A washable air filter in a benchtop chiller slides out sideways by hand, without tools. It runs between two guides, one below and one above; this part has to serve as both. Depth x is measured in mm back from the cabinet's front face.

- Filter: 316 wide, 326 high, 15 thick, 0.22 kg, standing at x 13 to 28. The guide faces are 327 apart.
- Air flows backwards and presses on the filter.
- The guide is carried by a bulkhead with its front face at x 44.6. On the lower guide's side, an air opening begins 5 mm above the guide face.
- The front panel's louvres reach back to x 7.5. Its ears leave 322 mm of free width at the bulkhead.
- Beyond the guide face, away from the filter, there is 4 mm of room as far back as x 40.6 and 15 mm behind that.
- Each chiller takes two, so 6,000 are needed a year.

The filter needs a floor, a stop in front and a stop behind, and the floor has to run on to the bulkhead. A bend can make the front stop but not the rear one, because the strip continues there. So three tabs, each 20 mm wide, are lanced out of the strip and stand 7.4 mm high.

The front lip's inner face is at x 11 and the tabs begin at x 28.5. The lip's inside bend radius of 2 mm takes up the floor as far as x 13, so the flat part is 15.5 mm wide and a square-edged 15 mm filter has 0.5 mm of play on it. Lifted by 0.5 mm, half of its clearance in height, the filter can move 1.3 mm further forward over the bend, so it still slides by hand. The air pushes the filter back against the tabs.

The lip is 9 mm high. In the upper position, with 1 mm of clearance over the filter, it still overlaps by 8 mm.

The 13 mm weld flange turns away from the filter, since the air opening starts 5 mm on the other side. At 318 mm long, the rail leaves 2 mm at each ear. It is 1.2 mm DC01 steel, punched and bent, then spot-welded and powder-coated.

The part in OpenSCAD (millimetres):

```openscad
// Filter rail.

$fn = 96;

T = 1.2;
R = 2;
BULK = 44.6;
FILTER_X = 13;
FILTER_T = 15;

SPAN = 318;
DROP = 13;                          // flange below the sheet
LIP = 9;                            // lip above the sheet
LANCE_X = FILTER_X + FILTER_T + 1.1;
LANCE_W = 20;
LANCE_L = 8;
LANCES = [-100, 0, 100];

function arc(c, r, from, to, n = $fn / 4) =
    [for (i = [0 : n]) let (a = from + (to - from) * i / n) c + r * [cos(a), sin(a)]];

// A bent strip, drawn in XZ and centred along y.
module bent() {
    flange = [BULK - T - R, -T - R];  // centres of the two bends
    lip = [FILTER_X, R];

    rotate([90, 0, 0])
        linear_extrude(SPAN, center = true)
            polygon(concat(
                [[BULK, -DROP]],
                arc(flange, R + T, 0, 90),
                arc(lip, R, 270, 180),
                [[FILTER_X - R, LIP], [FILTER_X - R - T, LIP]],
                arc(lip, R + T, 180, 270),
                arc(flange, R, 90, 0),
                [[BULK - T, -DROP]]
            ));
}

// Tabs cut on three sides and turned up; their roots are in the middle of the sheet.
module lance_windows() {
    for (y = LANCES)
        translate([LANCE_X, y - LANCE_W / 2, -T / 2 - T])
            cube([LANCE_L, LANCE_W, 2 * T]);
}

module lance_tabs() {
    for (y = LANCES)
        translate([LANCE_X - T / 2, y - LANCE_W / 2, -T / 2])
            cube([T, LANCE_W, LANCE_L]);
}

union() {
    difference() {
        bent();
        lance_windows();
    }
    lance_tabs();
}
```
